- A rocking axle beam swings between two fixed steel plates. This pad keeps the beam from twisting fore and aft when one wheel hits a kerb.
- Datum: the plate's face toward the beam. The pad sits in a reamed 10 mm hole through the 6 mm plate, 122 mm from the beam's pivot.
- The beam's flat painted steel side is 5 mm from that face. Wanted play: 0.3 mm.
- The beam is 40 mm high with 6 mm corner radii. Its axis is 3 mm below the pad's centre when level, and it moves 9 mm up or down there.
- Worst push on one pad: 1,600 N, brief.
- The plate leaves a 30 mm circle round the hole.
- Mud and water, no greasing.
- Needed: 80 a year.

The pad rubs on painted steel in mud and nobody will grease it, so I choose acetal and turn it from rod in one piece.

A 24 mm head stands 4.7 mm from the plate and leaves the 0.3 mm of play. Its front edge has a 1.5 mm chamfer so that it doesn't scrape the beam. That leaves a 21 mm contact face of 346 mm²: 1,600 N makes 4.6 MPa with the beam level. When the beam has dropped 9 mm, only about 60 per cent of the face still bears, and the pressure rises to about 7.5 MPa, which acetal stands.

The spigot is 10.06 mm in the 10 mm hole, a light press. It only has to keep the pad from falling out, since every blow pushes the head against the plate. It is 5 mm long, so it ends inside the plate. The plain face can be skimmed if the plates have moved in welding.

The part in OpenSCAD (millimetres):

```openscad
// Thrust pad.

$fn = 96;

BEAM_TUBE = 40;
PIN_L = 60;
LUG_T = 10;
LUG_GAP = PIN_L - LUG_T;
THRUST_PAD_D = 24;
THRUST_SPIGOT = 10;
THRUST_GAP = 0.3;

spigot = THRUST_SPIGOT / 2 + 0.03;
rim = THRUST_PAD_D / 2;
face = (LUG_GAP - BEAM_TUBE) / 2 - THRUST_GAP;

rotate_extrude()
    polygon([
        [0, -5], [spigot - 0.5, -5], [spigot, -4.5], [spigot, 0],
        [rim, 0], [rim, face - 1.5], [rim - 1.5, face], [0, face]
    ]);
```
